- Keeps fingers and dropped objects away from a chain sprocket in the foot of a hollow lift mast, from below and behind.
- Lengths run rearward from the mast's front face, heights from the floor.
- The mast's front wall ends at 255 high. It has two M5 nuts at 270 high, 40 either side of the middle.
- Sprocket and chain: centred at 98 rearward and 320 high, reaching 41 all round.
- Two rear covers end at 305 high. Their inner face is at 210 rearward, with a slot 36 wide between them. Arms of the lift pass through that slot, down to 440 high; the lift's trolley inside comes down to 425.
- Room: side plates at 90 either side of the middle, and a chassis edge below at 245 high.
- It should bear a push of 50 N. 150 a year.

A single folded sheet can close both the bottom and the back. I use 3 mm S235, laser-cut, bent twice and powder coated.

The floor lies at 248 to 251 high, 4 below the mast's wall and 3 above the chassis edge, and leaves 28 under the chain. It is 174 wide, 3 clear of each side plate. In front a tab 120 wide turns up outside the mast's wall and takes the two screws.

The rear flange rises to 410. It overlaps the covers by 105 and closes the slot's lower end, while staying 15 below the trolley and 30 below the passing arms. It stands 0.5 inside the covers, so they lean on it when pushed.

With 50 N on the rear edge, the front bend sees 50 x 0.206 = 10.3 N m. Over 120 x 3 mm that is 57 N/mm².

The model, in OpenSCAD:

```openscad
/*
Foot guard. Closes the mast under and behind the drive sprocket, and backs the covers' lower ends

x runs rearward from a point 50 behind the mast's front face, y to the right from the middle, and z up from the floor.
*/

$fn = 96;
eps = 0.01;

CLEAR_5 = 5.5;
THIN = 2;
SHEET = 3;
MAST_X = [-50, 100];
MAST_Y = 90;
WALL_Y = MAST_Y - SHEET;
COVER_X = [78, 162];
GUARD_Z = [251, 410];
GUARD_TAB = [120, 285];
GUARD_SCREW = [40, 270];
CORNER = 5;

ends = [MAST_X[0], COVER_X[1] - THIN - 0.5 - SHEET];
bottom = GUARD_Z[0] - SHEET;

// A quadrant about the bend's axis, whose corner has radius r.
module quadrant(r, length, height) {
    translate([2 * SHEET, 2 * SHEET])
        hull() {
            circle(r);
            translate([-r, 0]) square([length - 2 * SHEET + r, height - 2 * SHEET]);
            translate([0, -r]) square([length - 2 * SHEET, height - 2 * SHEET + r]);
        }
}

// The section of a bent sheet, of inner radius SHEET, from its outer corner.
module section(length, height) {
    difference() {
        quadrant(2 * SHEET, length, height);
        quadrant(SHEET, length + 1, height + 1);
    }
}

// An oblong from its bend to its tip, whose corners are rounded.
module flange(width, height) {
    hull() {
        translate([-width / 2, -eps]) square([width, height - CORNER + eps]);
        for (side = [-1, 1])
            translate([side * (width / 2 - CORNER), height - CORNER]) circle(CORNER);
    }
}

// A floor that runs along x from a flange that stands at x = 0.
module folded(length, width, height) {
    intersection() {
        rotate([90, 0, 0])
            linear_extrude(width + 2 * eps, center = true)
                section(length, height + eps);
        translate([-eps, 0, 0])
            rotate([90, 0, 90])
                linear_extrude(length + 2 * eps)
                    flange(width, height);
    }
}

difference() {
    union() {
        // floor and rear flange
        translate([ends[1] + SHEET, 0, bottom])
            mirror([1, 0, 0])
                folded(ends[1] - ends[0], 2 * WALL_Y, GUARD_Z[1] - bottom);
        // front tab
        translate([ends[0] - SHEET, 0, bottom])
            folded(4 * SHEET, GUARD_TAB[0], GUARD_TAB[1] - bottom);
    }
    for (side = [-1, 1])
        translate([ends[0] + eps, side * GUARD_SCREW[0], GUARD_SCREW[1]])
            rotate([0, -90, 0])
                cylinder(d = CLEAR_5, h = 12);
}
```
